For a monitor view of the weld, this piece holds a 120 g camera over a laser head, in line with the beam. Its datum is the upper face of the head's cover, 6 mm thick with an M32x1 through thread; the camera has a C-mount, 1 inch x 32, with its sensor 17.5 mm behind the mounting face. Light arrives from below as a parallel bundle, and the piece must also hold a 25 mm lens of 50 mm focal length, 4 mm thick, and under it a 25 x 2 mm filter that keeps laser light off the sensor; dust must stay out, and 100 a year are required.

Parallel light comes to a focus one focal length behind the lens, so the lens must sit 50 mm from the sensor. That sets the height. With the camera's face at 34 mm the sensor lies at 51.5 mm. The lens rests against a ledge at 3 mm, so its middle is at 1 mm, about 50 mm away.

I turn the tube from 6061 bar, with both threads and the lens seat on one axis. The seat is bored from below, 25.2 mm wide and 9 mm deep. It takes the lens and then the filter, with 3 mm left over to recess the glass. The seat is 0.2 mm wider than the glass and open below, so it grips neither: both are glued in, each with an unbroken ring of glue round its edge, which also keeps dust out.

The bore above is 18 mm, which leaves the lens a ledge of 3.5 mm all round. Below the datum the M32x1 thread still has about 2.5 mm of wall outside the seat.

A 42 mm shoulder seats on the cover and squares the tube. Both threads have a relief next to their shoulder, so they screw fully home.

CAD program (FreeCAD, mm):

```python
"""Camera tube. The shoulder against the head plate is z = 0; the top is a C-mount, 1 inch x 32."""

import FreeCAD as App
import Part
from FreeCAD import Vector

LEAD_IN = 0.5
HEAD_PLATE_T = 6
BARREL_D = 42
BARREL_THREAD = 32
C_MOUNT = 25.4
CAMERA_TUBE_H = 34


def seat(z, d, depth, lead_in=LEAD_IN):
    """A bore with a chamfered mouth."""
    bore = Part.makeCylinder(d / 2, depth, Vector(0, 0, z))
    mouth = Part.makeCone(d / 2 + lead_in, d / 2, lead_in, Vector(0, 0, z))
    return bore.fuse(mouth)


def turned(*profile):
    """Revolves a profile of (diameter, z) about z."""
    points = [Vector(d / 2, 0, z) for d, z in profile]
    face = Part.Face(Part.makePolygon(points + points[:1]))
    return face.revolve(Vector(0, 0, 0), Vector(0, 0, 1), 360)


tube = turned((18, -HEAD_PLATE_T), (BARREL_THREAD - 1.4, -HEAD_PLATE_T), (BARREL_THREAD, 0.7 - HEAD_PLATE_T), (BARREL_THREAD, -2), (BARREL_THREAD - 1.6, -2),
              (BARREL_THREAD - 1.6, 0), (BARREL_D, 0), (BARREL_D, CAMERA_TUBE_H), (C_MOUNT - 1.4, CAMERA_TUBE_H), (C_MOUNT - 1.4, CAMERA_TUBE_H + 1.5),
              (C_MOUNT, CAMERA_TUBE_H + 1.5), (C_MOUNT, CAMERA_TUBE_H + 4), (C_MOUNT - 1, CAMERA_TUBE_H + 4.5), (18, CAMERA_TUBE_H + 4.5))
tube = tube.cut(seat(-HEAD_PLATE_T, 25.2, 9))

result = tube.removeSplitter()
Part.show(result)
```
